This is the front member of a welded carriage that climbs two masts. Datum: floor midway between the masts, carriage down; X along the wall, Y toward it, Z up, in mm.

- Front skin lies on y −223.5, deck on z 378.5, bottom skin under z 200.3. Side skins' inner faces: x ±498.5.
- Cross plates butt against its back.
- M6 screws enter the face at (x, z) −236, 213 and −15, 213; the top at x ±423, y −194; the underside at x −430, 200, 430, y −211 and x −350, −60, 190, 350, y −190.
- M6 buffers below at x ±480, y −208, each taking 490 N.
- The skin's door opening is x −126 to 176, z 230 to 346. A latch tongue swings behind its right edge, to x 185, directly against the skin.
- A pump 66 wide at x 276 stands up to z 266.
- M20 cable gland at x 207, z 252.
- 200 a year.

Screws come from the front, above and below, so a channel gives each a face to land on. I fold it from 3.04 mm S235, 994 mm long and 178.2 mm high, with 56 mm flanges. The cross plates are welded between the flanges.

Three millimetres is only three turns of M6. All 13 screw places are therefore drilled 9 mm and lightly countersunk for flush rivet nuts, so the skins still lie flat. The buffers sit 15.5 mm from the face, close to the web, which keeps the bending in the flange low.

The door opening matches the skin's on three sides. On the right it is 12 mm wider, to x 188, so the latch tongue has room in the wall's own thickness and pulls on the back of the skin.

For the pump I cut a notch 74 mm wide up to z 310, through web and lower flange. It gives 4 mm each side and lets the carriage settle over the pump. The gland gets a 20.5 mm hole. The wall is painted after welding.

The part in CadQuery (millimetres):

```python
"""Front wall."""

import cadquery as cq

T_SKIN = 1.52
T_WALL = 3.04
T_SEAT = 9.53
RIVNUT_D = 9
RIVNUT_HEAD = 10
SIDES = (-1, 1)
CASTER_H = 150
RAIL_H = 31.75
RAIL_Z = CASTER_H + T_SEAT
RAIL_TOP = RAIL_Z + RAIL_H
PUMP_X = 276
BODY_X = 500
DECK_Z = 380
PANEL_Y = -225
WALL_FLANGE = 56
BUFFER_H = 9
FRAME_Z = RAIL_TOP + BUFFER_H + T_WALL
WALL_Y, WALL_LOW, WALL_TOP = PANEL_Y + T_SKIN, FRAME_Z - T_WALL, DECK_Z - T_SKIN
NOTCH_W, NOTCH_TOP = 74, 310
FRONT_SCREWS = [(-236, 213), (-15, 213)]
SILL_SCREWS = [(x, -211) for x in (-430, 200, 430)]
DECK_FRONT_SCREWS = [(s * 423, -194) for s in SIDES]
SIDE_TOP_X = 480
BUFFER_YS = (-208, 236)
DOOR_X = 25
DOOR_Z = 288
DOOR_W = 324
DOOR_H = 138
DOOR_LAP = 11
INLET = (207, 252)
COVER_SCREWS = [(x, y) for x in (-350, -60, 190, 350) for y in (-190, 234)]

LOW_NUTS = SILL_SCREWS + COVER_SCREWS[::2] + [(s * SIDE_TOP_X, BUFFER_YS[0]) for s in SIDES]

x = BODY_X - 3
height = WALL_TOP - WALL_LOW

# Bent sheet: a channel open to the back, with inside radius T_WALL
inside = (
    cq.Workplane("XY", origin=(0, WALL_Y + T_WALL, WALL_LOW + T_WALL))
    .box(2 * x + 2, WALL_FLANGE, height - 2 * T_WALL, centered=(True, False, False))
    .edges("|X and <Y")
    .fillet(T_WALL)
)
wall = (
    cq.Workplane("XY", origin=(0, WALL_Y, WALL_LOW))
    .box(2 * x, WALL_FLANGE, height, centered=(True, False, False))
    .edges("|X and <Y")
    .fillet(2 * T_WALL)
    .cut(inside)
)

# The door's opening, the pump's notch and the cord's inlet
front = cq.Workplane("XZ", origin=(0, WALL_Y, 0))
tongue = 12
door = (
    front.moveTo(DOOR_X + tongue / 2, DOOR_Z)
    .rect(DOOR_W - 2 * DOOR_LAP + tongue, DOOR_H - 2 * DOOR_LAP)
    .extrude(-T_WALL)
    .edges("|Y")
    .fillet(4)
)
notch = (
    front.moveTo(PUMP_X, (RAIL_TOP + NOTCH_TOP) / 2)
    .rect(NOTCH_W, NOTCH_TOP - RAIL_TOP)
    .extrude(-WALL_FLANGE)
    .edges("|Y")
    .fillet(3)
)
inlet = front.moveTo(*INLET).circle(20.5 / 2).extrude(-T_WALL)  # M20 cable gland
wall = wall.cut(door).cut(notch).cut(inlet)

# Rivet nut seats in the front, the top flange and the bottom flange
top = cq.Workplane("XY", origin=(0, 0, WALL_TOP))
bottom = cq.Workplane(cq.Plane(origin=(0, 0, WALL_LOW), xDir=(1, 0, 0), normal=(0, 0, -1)))
result = (
    wall.copyWorkplane(front)
    .pushPoints(FRONT_SCREWS)
    .cskHole(RIVNUT_D, RIVNUT_HEAD, 90, depth=4)
    .copyWorkplane(top)
    .pushPoints(DECK_FRONT_SCREWS)
    .cskHole(RIVNUT_D, RIVNUT_HEAD, 90, depth=4)
    .copyWorkplane(bottom)
    .pushPoints([(u, -v) for u, v in LOW_NUTS])  # seen from below, local y runs toward -Y
    .cskHole(RIVNUT_D, RIVNUT_HEAD, 90, depth=4)
)
```
